Outer body of a linear ball bushing. Datum: axis and mid-length.

- Housing: 17 mm H7 bore; overall length 29 mm. Two DIN 471 rings 17 x 1, grooves spanning 21.8 mm over their outer walls.
- Balls: 1.8 mm, in six rows 60° apart, rolling between this part and a 10 mm shaft over the middle 18 mm. Up to 40 N per ball.
- Each row turns and comes back unloaded at 6.425 mm radius, 30° further round. The turns reach 11.7 mm from the middle.
- A ball cage slides in from one end and must not rotate.
- Split stop rings, 0.4 mm thick and 15.45 mm free diameter, have their inner faces at ±12.15 mm.
- Rubber seals snap in outside them: bead 15.75 mm across, outer face at ±13.9 mm, on a 14.8 mm steel washer.
- Greased, -10 to +70 °C.
- 200,000 a year.

Balls roll directly on this part at up to 40 N each, so it is bearing steel 100Cr6: turned from tube, broached, hardened, ground and honed.

- Six lands at 13.6 mm, the shaft plus two balls, stay level for 18 mm. A 3 mm blend and 8° ramps then unload the balls.
- Channels at 14.8 mm clear the returning balls by 0.075 mm. A smooth arc leads up from each land, and a steep flank on the far side keys the cage.
- The channels run straight through, so one broach cuts them. The 14.9 mm mouths let it pass.
- The retaining-ring grooves have a 16.2 mm root, which leaves 0.7 mm of wall over a channel.
- Inside each mouth, a 15.4 by 0.5 mm groove takes the stop ring and a 15.5 by 0.65 mm groove takes the seal. The seal groove's inner side slopes, so the stop ring slides on past it.
- A cone at the rim closes ring and bead on the way in.

The part in FreeCAD (millimetres):

```python
"""Sleeve."""

import FreeCAD as App
import Part
from FreeCAD import Vector
from math import cos, radians, sin, sqrt, tan

SHAFT_D = 10  # LM10 rod, g6
BALL_D = 1.8  # ISO 3290 grade 10
ROW_BALLS = 10  # under each land
OUTER_D, LENGTH = 17, 29  # compact series, for a 17 H7 housing bore
CHAMFER = 0.3
GROOVE_D, GROOVE_W = 16.2, 1.2  # for DIN 471 rings 17 x 1
GROOVE_SPAN = 21.8
MOUTH_D, MOUTH_L = 14.9, 0.6
LEAD_IN_D, LEAD_IN_L = 15.5, 0.5
SEAT_D, SEAT_W = 15.4, 0.5  # the end ring's groove
SEAL_SEAT_D, SEAL_SEAT_W = 15.5, 0.65  # the seal's groove
SEAT_SLOPE_L = 0.3  # lets the end ring slide on past the seal's groove
RECESS_L = 2.35
LAND_D, LAND_L = SHAFT_D + 2 * BALL_D, ROW_BALLS * BALL_D  # raceways
RAMP_ANGLE, CROWN_R = 8, 3  # ramp and blend unload the balls before they turn
CHANNEL_D, CHANNEL_FILLET = 14.8, 0.4  # over the return rows
ROOF_TOP, ROOF_R = 6.95, 15  # the arc from land to channel that roofs the turns
LAND_EDGE = 0.7  # from the loaded row to the bevel up to the roof
KEY_ANGLE, KEY_OFFSET = 25, 2.4  # the channel's steep flank, which keys the cage
SEAT_Z = LENGTH / 2 - RECESS_L
RAMP_Z = LAND_L / 2 + CROWN_R * tan(radians(RAMP_ANGLE / 2))
RAMP_D = LAND_D + 2 * (SEAT_Z - RAMP_Z) * tan(radians(RAMP_ANGLE))
CIRCUITS = 6


def lobe_section():
    """One of the lobes between the lands, open to the bore."""
    along = Vector(cos(radians(KEY_ANGLE)), sin(radians(KEY_ANGLE)), 0)
    across = Vector(-along.y, along.x, 0)
    channel_r = CHANNEL_D / 2
    roof_x = ROOF_TOP - ROOF_R

    # Bevel at 45 degrees, from the bore up to the roof
    bevel_x = LAND_D / 2 - LAND_EDGE
    bevel_start = Vector(bevel_x, 0, 0)
    run = bevel_x - roof_x
    y = (sqrt(2 * ROOF_R**2 - run**2) - run) / 2
    roof_start = Vector(bevel_x + y, y, 0)

    # Roof, up to the channel
    x = (channel_r**2 - ROOF_R**2 + roof_x**2) / (2 * roof_x)
    roof_end = Vector(x, sqrt(channel_r**2 - x**2), 0)
    y = (roof_start.y + roof_end.y) / 2
    roof_mid = Vector(roof_x + sqrt(ROOF_R**2 - y**2), y, 0)

    # Fillet between channel and flank
    center_r = channel_r - CHANNEL_FILLET
    center_offset = KEY_OFFSET - CHANNEL_FILLET
    reach = sqrt(center_r**2 - center_offset**2)
    center = along * reach + across * center_offset
    outward = center * (1 / center_r)
    channel_end = outward * channel_r
    fillet_mid = center + (outward + across).normalize() * CHANNEL_FILLET
    flank_start = along * reach + across * KEY_OFFSET
    flank_end = along * (SHAFT_D / 2) + across * KEY_OFFSET
    y = (roof_end.y + channel_end.y) / 2
    channel_mid = Vector(sqrt(channel_r**2 - y**2), y, 0)

    return Part.Face(Part.Wire([
        Part.makeLine(bevel_start, roof_start),
        Part.Arc(roof_start, roof_mid, roof_end).toShape(),
        Part.Arc(roof_end, channel_mid, channel_end).toShape(),
        Part.Arc(channel_end, fillet_mid, flank_start).toShape(),
        Part.makeLine(flank_start, flank_end),
        Part.makeLine(flank_end, bevel_start),
    ]))


end = LENGTH / 2
seal_z = end - MOUTH_L
groove_z = GROOVE_SPAN / 2


def crown_point(angle):
    """Radius and height of a point on the blend from land to ramp."""
    a = radians(angle)
    return LAND_D / 2 + CROWN_R * (1 - cos(a)), LAND_L / 2 + CROWN_R * sin(a)


profile = [
    Part.makeLine(Vector(LAND_D / 2, 0, -LAND_L / 2), Vector(LAND_D / 2, 0, LAND_L / 2)),
    Part.makeLine(Vector(OUTER_D / 2, 0, GROOVE_W - groove_z), Vector(OUTER_D / 2, 0, groove_z - GROOVE_W)),
]
for side in (1, -1):
    crown = [Vector(r, 0, side * z) for r, z in map(crown_point, (0, RAMP_ANGLE / 2, RAMP_ANGLE))]
    profile.append(Part.Arc(*crown).toShape())
    outline = [
        # Ramp
        (RAMP_D / 2, SEAT_Z),
        # Grooves for end ring and seal
        (SEAT_D / 2, SEAT_Z),
        (SEAT_D / 2, SEAT_Z + SEAT_W),
        (MOUTH_D / 2, SEAT_Z + SEAT_W),
        (MOUTH_D / 2, seal_z - SEAL_SEAT_W - SEAT_SLOPE_L),
        (SEAL_SEAT_D / 2, seal_z - SEAL_SEAT_W),
        (SEAL_SEAT_D / 2, seal_z),
        (MOUTH_D / 2, seal_z),
        # Lead-in and outer chamfer
        (MOUTH_D / 2, end - LEAD_IN_L),
        (LEAD_IN_D / 2, end),
        (OUTER_D / 2 - CHAMFER, end),
        (OUTER_D / 2, end - CHAMFER),
        # Groove for retaining ring
        (OUTER_D / 2, groove_z),
        (GROOVE_D / 2, groove_z),
        (GROOVE_D / 2, groove_z - GROOVE_W),
        (OUTER_D / 2, groove_z - GROOVE_W),
    ]
    profile += Part.makePolygon([crown[-1]] + [Vector(r, 0, side * z) for r, z in outline]).Edges

axis = Vector(0, 0, 1)
sleeve = Part.Face(Part.Wire(Part.sortEdges(profile)[0])).revolve(Vector(), axis, 360)
sleeve.rotate(Vector(), axis, 180 / CIRCUITS)  # the seam falls in a lobe, clear of the lands

lobe = lobe_section().translated(Vector(0, 0, -end)).extrude(Vector(0, 0, LENGTH))
for i in range(CIRCUITS):
    sleeve = sleeve.cut(lobe.rotated(Vector(), axis, i * 360 / CIRCUITS))

result = sleeve
Part.show(result)
```
